Under full vacuum a transformer tank's 8 mm side wall would cave in without upright ribs. Design the rib; seven per tank, 420 a year.

Datum is the foot of the wall's outer face. The rib stands on the tank's flange and ends under the roof, 2499 mm higher. Ribs follow at 540 mm pitch, so each carries 0.101 MPa × 540 mm = 54.5 N per mm of height.

The flange's M16 bolts stand 140 mm out from the wall, with heads 24 mm across flats that need a socket. The roof reaches 130 mm out.

Five of the seven are met from the side by a lifting channel, 110 mm high, centred 2144 mm up and reaching 70 mm out. Two are met by a tie 20 mm thick, its underside 2079 mm up, reaching 80 mm out. Both need a flat flank to butt against. Outdoors.

As a beam held at flange and roof, the rib sees 54.5 × 2499² / 8 = 42.6 kN·m. A channel with its toes on the wall makes a closed box with it, and the wall serves as the inner flange.

I chose 200 mm wide, 110 mm deep and 10 mm thick. Together with its strip of wall the section modulus is about 226 cm³, so the stress is 42.6 / 0.226 = 189 MPa. That would leave S235 little margin; S355 has enough.

The depth is limited by the bolts: at 110 mm the back stays 18 mm short of the heads' flats, and a socket fits. The width also helps the wall, whose free span between ribs drops to 340 mm.

The channel is folded from cut plate with a 20 mm inside radius. The outer radius of 30 mm leaves 80 mm of flat flank, which covers both the lifting channel and the tie.

The model, in build123d:

```python
"""Stiffener. A folded channel; the openings under duct and LOW_Z belong to other ribs of the tank, and this one has none."""

from build123d import *

RIM_Z = 515
RIM_T = 20
STOP_T = 6
BELL_Z = RIM_Z + 2 * RIM_T + STOP_T
LOW_Z = 2580
HIGH_Z = 3060
RIB_W = 200
RIB_H = 110
RIB_T = 10
OIL_PORT = 80
HEADER_ZS = (900, 3000)
CABINET_Z = 1395
GLAND_ATS = [(-55 - 80 * k, 215) for k in range(3)]
CUT = Mode.SUBTRACT


def both(half):
    return (-half, half)


def oblong(w, h, r=0, at=(0, 0)):
    return [(at[0] + i * w / 2, at[1] + j * h / 2, r) for i, j in ((-1, -1), (1, -1), (1, 1), (-1, 1))]


def u_section(w, h, t, r=0):
    """A channel with its toes on v = 0 and its back at v = h; r is the inside radius of a folded one."""
    a, outer = w / 2, r + t if r else 0
    return [(-a, 0), (t - a, 0), (t - a, h - t, r), (a - t, h - t, r), (a - t, 0), (a, 0), (a, h, outer), (-a, h, outer)]


def outline(corners, plane=Plane.XY):
    """A sketch through corners (u, v) or (u, v, radius)."""
    points, arcs = [Vector(c[:2]) for c in corners], []
    for corner, before, p, after in zip(corners, points[-1:] + points, points, points[1:] + points):
        if r := sum(corner[2:]):
            a, b = (before - p).normalized(), (after - p).normalized()
            sine, cosine = (a - b).length / 2, (a + b).length / 2
            arcs.append((p + a * (r * cosine / sine), p + (a + b).normalized() * (r / sine - r), p + b * (r * cosine / sine)))
        else:
            arcs.append((p,))
    lines = [Edge.make_line(a[-1], b[0]) for a, b in zip(arcs, arcs[1:] + arcs) if (a[-1] - b[0]).length > 1e-6]
    with BuildSketch(plane) as sketch:
        make_face(lines + [Edge.make_three_point_arc(*arc) for arc in arcs if len(arc) == 3])
    return sketch.sketch


def prism(corners, span, plane=Plane.XY, mode=Mode.ADD):
    extrude(outline(corners, plane.offset(span[0])), span[1] - span[0], dir=plane.z_dir, mode=mode)


def boss(d, span, at=((0, 0),), axis="z", mode=Mode.ADD):
    """Cylinders over a span of the axis; at gives the two other coordinates in the order x, y, z."""
    k = "xyz".index(axis)
    with Locations(*[(*p[:k], sum(span) / 2, *p[k:]) for p in at]):
        Cylinder(d / 2, abs(span[1] - span[0]), rotation=((0, 90, 0), (90, 0, 0), (0, 0, 0))[k], mode=mode)


def bore(d, span, at=((0, 0),), axis="z"):
    boss(d, span, at, axis, CUT)


top = HIGH_Z
duct = False

with BuildPart() as part:
    prism(u_section(RIB_W, RIB_H, RIB_T, 2 * RIB_T), (0, top - BELL_Z))
    if duct:
        bore(OIL_PORT, (RIB_H - RIB_T, RIB_H), [(0, z - BELL_Z) for z in HEADER_ZS], "y")
    if top == LOW_Z:  # a shorter rib's openings: one for cables, and one at its foot for rainwater
        prism(oblong(RIB_H - RIB_T, 60, 10, (0, CABINET_Z + GLAND_ATS[0][1] - BELL_Z)), both(RIB_W), Plane.YZ, CUT)
        prism(oblong(40, 40, 10), both(RIB_W), Plane.YZ, CUT)

result = part.part
```
